Panel wiring connects to the 100 V side of an indoor voltage transformer at two M5 screw terminals, 36 mm apart on a ledge of cast, filled epoxy; design the piece that gives one terminal its thread and joins it to the winding's lead. With the lug's seat as datum, the ledge's surface is 1 mm below, a 1.5 mm² copper lead arrives level at 17.5 mm, and an earthed steel plate closes the underside at 28 mm. An M5 x 10 screw with 2.2 mm of washers is tightened to 3.5 N·m, the current is 3 A at most in steady use and about 105 A for one second if the output is shorted, and 6,000 pieces are needed a year.

This piece has to hold a small screw firmly in resin and pass a short-circuit current to a soldered lead. Brass C360 suits both: it is turned and knurled from bar, tumbled, and tinned 5 µm for contact and solder.

The outside is 10 mm, as wide as an M5 washer. Some 11.5 mm of knurl grips the resin, so 3.5 N·m gives 3,500 / (5 x π x 10 x 11.5) = 1.9 MPa. A groove 2 mm wide and 0.7 mm deep resists pull.

The thread is 10 mm deep, while the screw enters 7.8 mm with no lug, so it clamps before it bottoms. The drilled hole stops 2.2 mm short of the end of the 15 mm body, and resin can't get in from below.

A pin 3 mm thick and 5 mm long takes the lead at its middle. Its 7.1 mm² is nearly five times the lead's section, so the short circuit doesn't make it the hot spot. The pin ends 8 mm above the earthed plate.

The part in build123d (millimetres):

```python
"""Secondary insert."""

from math import radians, tan
from build123d import *

PLATE_T = 4
SADDLE_Z = 14
SECONDARY_INSERT = (5, 10, 10, 15, 5)
PITCH = {4: 0.7, 5: 0.8, 6: 1, 8: 1.25, 10: 1.5}
GROOVE_W, GROOVE_DEPTH, GROOVE_FROM_END, PIN_D, PIN_R, INSERT_EDGE, COLLAR_D, COLLAR_H = 2, 0.7, 4, 3, 1, 0.5, 16, SADDLE_Z - PLATE_T
RUN_OUT, DRILL_POINT = 2.5, 140
DOWN = (Align.CENTER, Align.CENTER, Align.MAX)


def cast_insert(m, depth, d, length, pin, collar=False, tapped=True):
    """Knurled against turning and grooved against pulling out; its mouth is at z = 0. The knurl isn't drawn."""
    with BuildPart() as part:
        Cylinder(d / 2, length, align=DOWN)
        if collar:
            Cylinder(COLLAR_D / 2, COLLAR_H, align=DOWN)
        rims = part.edges().filter_by(GeomType.CIRCLE).sort_by(Axis.Z)
        chamfer([rims[0], rims[-1]], INSERT_EDGE)
        with BuildSketch(Plane.XY.offset(GROOVE_FROM_END - length)):
            Circle(d)
            Circle(d / 2 - GROOVE_DEPTH, mode=Mode.SUBTRACT)
        extrude(amount=GROOVE_W, mode=Mode.SUBTRACT)
        if pin:
            Cylinder(PIN_D / 2, length + pin, align=DOWN)
            fillet(part.edges().sort_by(Axis.Z)[0], PIN_R)
        if tapped:
            drill_r, drilled = (m - PITCH[m]) / 2, depth + RUN_OUT * PITCH[m]
            with BuildSketch(Plane.XZ):
                Polygon((0, 0), (0, -drilled - drill_r / tan(radians(DRILL_POINT / 2))), (drill_r, -drilled),
                        (drill_r, -depth), (m / 2, -depth), (m / 2, 0), align=None)
            revolve(axis=Axis.Z, mode=Mode.SUBTRACT)
    return part.part


tapped = True

result = cast_insert(*SECONDARY_INSERT, tapped=tapped)
```
